Design the upper front of a motor drive; it holds a removable keypad. Datum: centre of the housing, z 0 at the seam with the shell, z forward, mm.
- Shell: 123.9 × 184.9 outside, wall 2.5, thinned to 1.15 for the first 2.2 behind the seam; 10.5 rebates at the corners must stay open for a screwdriver.
- Shell catches: 5 wide, x ±28, edge at z −2.5, reaching 3.1 inwards from the top wall (y 89.9).
- Shell screw bosses for 2.9 screws: (±53, −31), z 0.
- Lower neighbour: a removable cover that begins at y −25.7 and may hide the screws.
- Control board: 94 wide, y −57 to 62, front face at z −13.9; it passes under the joint of the two covers.
- Keypad: 72 × 95 × 15.5, centre (0, 32), back at z 6. Its hooks, 7 wide at (±36, 34), catch 2 behind its back. Fingers press its sides at y 30 to 42, on ribs 1.8 proud. Its plug sits in a 15 × 9 opening at (−22, 39.5).
- Air at 40 °C; flame-retardant; 30,000 a year.

The keypad sets most of this shape. Its pocket has a floor 2 thick, which is what the hooks need to catch under, with a window for each hook and one of 19 × 13 for the plug. A scoop at each side gives the fingers room, and a bevelled rim leads the keypad in.

Moulded PC-ABS, in a V-0 grade, suits a part with this many features, and it can spring. I use that at the top: two arms with eyes drop over the shell's catches, so only two screws are needed, on lugs that lie under the lower cover.

Each arm is 1.6 thick at the top, where it stands 2 mm inside the wall. Its draft thins it to 1.4 at the rib's end and sets its face 0.2 further in at the eye. A rib ties it to the wall down to 11.5 above the seam, which leaves about 14 free. Bending it by 0.9 to pass the catch strains it by 1.5 × 1.4 × 0.9 / 14.2² = 0.9%, which PC-ABS takes for a few fittings. One slide forms both eyes.

The model, in CadQuery:

```python
"""Upper cover.

Here z runs forward from the back of the drive, so the brief's z 0 is SHELL_Z, 128.5.
Behind the shell, from BASE_Z back, lies the base, whose ears take the mounting screws.
"""

from math import radians, tan
import cadquery as cq

WIDTH, HEIGHT = 123, 184  # at the seam of base and shell; the draft adds to both
REBATE, CORNER_R, REBATE_R = 10.5, 3.5, 4  # corner rebates let a screwdriver reach the ears
WALL, RIB, DRAFT = 2.5, 1.6, 0.5
SLOPE = tan(radians(DRAFT))
SKIN, LIP, LIP_H, PLAY = 1.15, 1.2, 2, 0.2  # lap joints
NOSE = 3
SLACK = 0.2
HOOK_PLAY, HOOK_GAP, CATCH_W = WALL - SKIN - LIP, 2, 5  # the arms of the top hooks stand free of the wall
BASE_Z, SHELL_Z, FRONT_Z = 78, 128.5, 150
TOP_HOOK_X, TOP_HOOK_W, TOP_CATCH_Z, TOP_ROOT_Z = 28, 11.5, 126, 140
CLEAR_D = 3.2
COVER_SCREWS, LUG = [(-53, -31), (53, -31)], (9, 13)
COVER_STEP, COVER_T, SEAM_Y, SEAM_GAP = 0.7, 3.5, -25.5, 0.3
PANEL_X, PANEL_WAIST_X, PANEL_FOOT_X = 50.5, 47.7, 44.2
PANEL_FOOT_Y, PANEL_DRAFT, CROWN = -72, 3, 3
MOAT_X, MOAT_TOP_Y, MOAT_FOOT_Y, MOAT_R, MOAT_DEPTH, MOAT_BANK = 56.5, 77.5, -80, 3.5, 1.7, 58
BEVEL_Z, BEVEL_ANGLE, EDGE_R = FRONT_Z - 1, 52, 1
OVER_Z = FRONT_Z + CROWN + 1
SCOOP, SCOOP_X, SCOOP_Y, SCOOP_TILT = (20, 13), 33, 35, 60
KEYPAD = (72, 95)
KEYPAD_T = 15.5
KEYPAD_Y = 32
POCKET_WALL = 2
KEYPAD_Z = FRONT_Z - KEYPAD_T
KEYPAD_HOOK_Y, KEYPAD_HOOK_W, KEYPAD_WINDOW = 2, 7, 3.7
KEYPAD_PLUG = (-22, 7.5)
PLUG_WINDOW = (15, 9)
CONTROL_W = 94


def skin(z):
    """Inset of the drafted outer face of base and shell at depth z."""
    return -abs(z - BASE_Z) * SLOPE


def pad(sketch, z0, z1, draft=DRAFT):
    """Extrudes a sketch from z0 to z1, narrowing by the draft."""
    return cq.Workplane(origin=(0, 0, z0)).placeSketch(sketch).extrude(z1 - z0, taper=draft)


def rects(size, *places, r=0, grow=0):
    """Sketch of like rectangles."""
    w, h = (s + 2 * grow for s in size)
    sketch = cq.Sketch().push(places or [(0, 0)]).rect(w, h).reset()
    return sketch.vertices().fillet(r + grow).reset() if r else sketch


def band(width, y0, y1):
    return rects((width, y1 - y0), (0, (y0 + y1) / 2))


def outline(inset):
    """Section of the housing: a rectangle with a rebate at each corner."""
    x, y = WIDTH / 2 - inset, HEIGHT / 2 - inset
    a, b = x - REBATE, y - REBATE
    points = [
        (x, -b), (x, b), (a, b), (a, y), (-a, y), (-a, b), (-x, b),
        (-x, -b), (-a, -b), (-a, -y), (a, -y), (a, -b), (x, -b),
    ]
    inner_corners = cq.selectors.BoxSelector((-a - 1, -b - 1, -1), (a + 1, b + 1, 1))
    return (
        cq.Sketch()
        .polygon(points)
        .vertices(inner_corners)
        .fillet(REBATE_R + inset)
        .reset()
        .vertices(">X or <X or >Y or <Y")
        .fillet(CORNER_R - inset)
        .reset()
    )


def at_hooks(x, width, y0=HEIGHT / 2 - 3, y1=HEIGHT / 2 + 1):
    """Sketch of two patches of the top wall, one at each hook."""
    return rects((width, y1 - y0), *[(i * x, (y0 + y1) / 2) for i in (-1, 1)])


def panel_side(inset, z0, z1):
    """A wide cone whose flank is the bowed left side of the panel."""
    arc = cq.Edge.makeThreePointArc(
        cq.Vector(inset - PANEL_X, HEIGHT / 2 + 2, 0),
        cq.Vector(inset - PANEL_WAIST_X, SEAM_Y, 0),
        cq.Vector(inset - PANEL_FOOT_X, PANEL_FOOT_Y + inset, 0),
    )
    r, center, h = arc.radius(), arc.arcCenter(), z1 - z0
    cone = cq.Solid.makeCone(r, r - h * tan(radians(PANEL_DRAFT)), h, cq.Vector(center.x, center.y, z0))
    return cq.Workplane(obj=cone)


def cover_body(inset, z0, sunk):
    """The cover as one solid: a frame, a moat and the crowned panel. With an inset and sunk faces it is the room inside it."""
    edge_z, half = FRONT_Z - 0.7 * sunk, PANEL_X + 3
    side = panel_side(0.7 * sunk, FRONT_Z - sunk - 2, OVER_Z)
    crown = (
        cq.Workplane("XZ", origin=(0, HEIGHT, 0))
        .moveTo(-half, edge_z)
        .threePointArc((0, edge_z + CROWN), (half, edge_z))
        .lineTo(half, z0)
        .lineTo(-half, z0)
        .close()
        .extrude(2 * HEIGHT)
        .intersect(side)
        .intersect(side.mirror("YZ"))
        .intersect(pad(outline(inset), z0, OVER_Z))
    )
    frame = pad(outline(inset), z0, FRONT_Z - sunk)
    if not sunk:
        crown = crown.faces(">Z").edges("not <Y").fillet(EDGE_R)
        moat = (
            cq.Sketch()
            .polygon([
                (MOAT_X, MOAT_TOP_Y),
                (-MOAT_X, MOAT_TOP_Y),
                (1 - MOAT_X, MOAT_FOOT_Y),
                (MOAT_X - 1, MOAT_FOOT_Y),
                (MOAT_X, MOAT_TOP_Y),
            ])
            .vertices()
            .fillet(MOAT_R)
            .reset()
        )
        frame = frame.faces(">Z").edges().fillet(EDGE_R)
        frame = frame.cut(pad(moat, FRONT_Z, FRONT_Z - MOAT_DEPTH, MOAT_BANK))
    return frame.union(crown)


def keypad_pocket(grow):
    """The pocket with its bevel and a finger scoop at each side; grown, it is the outside of their walls."""
    flare = (OVER_Z - BEVEL_Z + grow / 2) * tan(radians(BEVEL_ANGLE))
    body = pad(rects(KEYPAD, (0, KEYPAD_Y), r=1.5, grow=2 * PLAY + grow), OVER_Z, KEYPAD_Z - grow)
    bevel = rects(KEYPAD, (0, KEYPAD_Y), r=1.5, grow=PLAY + grow + flare)
    body = body.union(pad(bevel, OVER_Z, BEVEL_Z - grow / 2, BEVEL_ANGLE))
    scoop = (
        cq.Workplane("XZ")
        .ellipseArc(SCOOP[0] + grow, SCOOP[1] + grow, 0, 180, startAtCurrent=False)
        .close()
        .revolve(360, (0, 0, 0), (1, 0, 0))
        .rotate((0, 0, 0), (0, 0, 1), SCOOP_TILT)
    )
    for i in (-1, 1):
        body = body.union(scoop.translate((i * SCOOP_X, SCOOP_Y, FRONT_Z + 2)))
    return body


def covers():
    """The front before it is cut to the upper cover."""
    inner = skin(SHELL_Z) + WALL
    return (
        cover_body(-COVER_STEP, SHELL_Z, 0)
        .union(pad(outline(inner - LIP), SHELL_Z, SHELL_Z - LIP_H))
        .cut(cover_body(inner - LIP_H * SLOPE, SHELL_Z - LIP_H, COVER_T))
    )


edge, crown = SEAM_Y + SEAM_GAP / 2, FRONT_Z + 0.5
walls = (
    keypad_pocket(POCKET_WALL)
    .union(pad(band(WIDTH - 2, edge - 1, edge + POCKET_WALL), OVER_Z, SHELL_Z))
    .cut(pad(band(CONTROL_W + 2, edge - 2, edge + 4), SHELL_Z, KEYPAD_Z - POCKET_WALL))
    .intersect(cover_body(0.5, SHELL_Z, WALL))
)
part = (
    covers()
    .union(walls)
    .intersect(pad(band(2 * WIDTH, edge - LIP_H * SLOPE, HEIGHT), SHELL_Z - LIP_H, OVER_Z))
    .cut(keypad_pocket(0))
)

# Windows in the pocket floor for the keypad's lead and for its hooks, whose travel they stop
window_x = (KEYPAD[0] - KEYPAD_WINDOW) / 2 + HOOK_PLAY
windows = rects((KEYPAD_WINDOW, KEYPAD_HOOK_W + 1.5), *[(i * window_x, KEYPAD_Y + KEYPAD_HOOK_Y) for i in (-1, 1)])
plug_window = rects(PLUG_WINDOW, (KEYPAD_PLUG[0], KEYPAD_Y + KEYPAD_PLUG[1]), r=2, grow=2)
part = part.cut(pad(windows, KEYPAD_Z, KEYPAD_Z - POCKET_WALL, 0))
part = part.cut(pad(plug_window, KEYPAD_Z, KEYPAD_Z - POCKET_WALL, 0))

# Two spring hooks at the top, each tied to the wall by a rib, and two screw lugs under the lower cover
part = part.cut(pad(at_hooks(TOP_HOOK_X, TOP_HOOK_W + 5), SHELL_Z - LIP_H, SHELL_Z))
hook_y = HEIGHT / 2 - skin(SHELL_Z) - WALL - HOOK_GAP
eye = cq.Workplane(origin=(TOP_HOOK_X, hook_y, TOP_CATCH_Z - SLACK)).box(
    CATCH_W + 2 * PLAY, 4 * RIB, WALL + SLACK, centered=(True, True, False)
)
hook = (
    pad(rects((TOP_HOOK_W, RIB), (TOP_HOOK_X, hook_y - RIB / 2)), crown, TOP_CATCH_Z - NOSE)
    .faces("<Z")
    .edges(">Y")
    .chamfer(0.4)
    .cut(eye)
)
part = part.union(hook).union(hook.mirror("YZ"))
part = part.union(pad(at_hooks(TOP_HOOK_X, LIP, HEIGHT / 2 - WALL - HOOK_GAP, HEIGHT / 2 - 1), crown, TOP_ROOT_Z))
part = part.union(pad(rects(LUG, *COVER_SCREWS, r=1), SHELL_Z, SHELL_Z + WALL))
screw_holes = cq.Workplane(origin=(0, 0, SHELL_Z)).pushPoints(COVER_SCREWS).circle(CLEAR_D / 2).extrude(WALL)
part = part.cut(screw_holes)

result = part
```
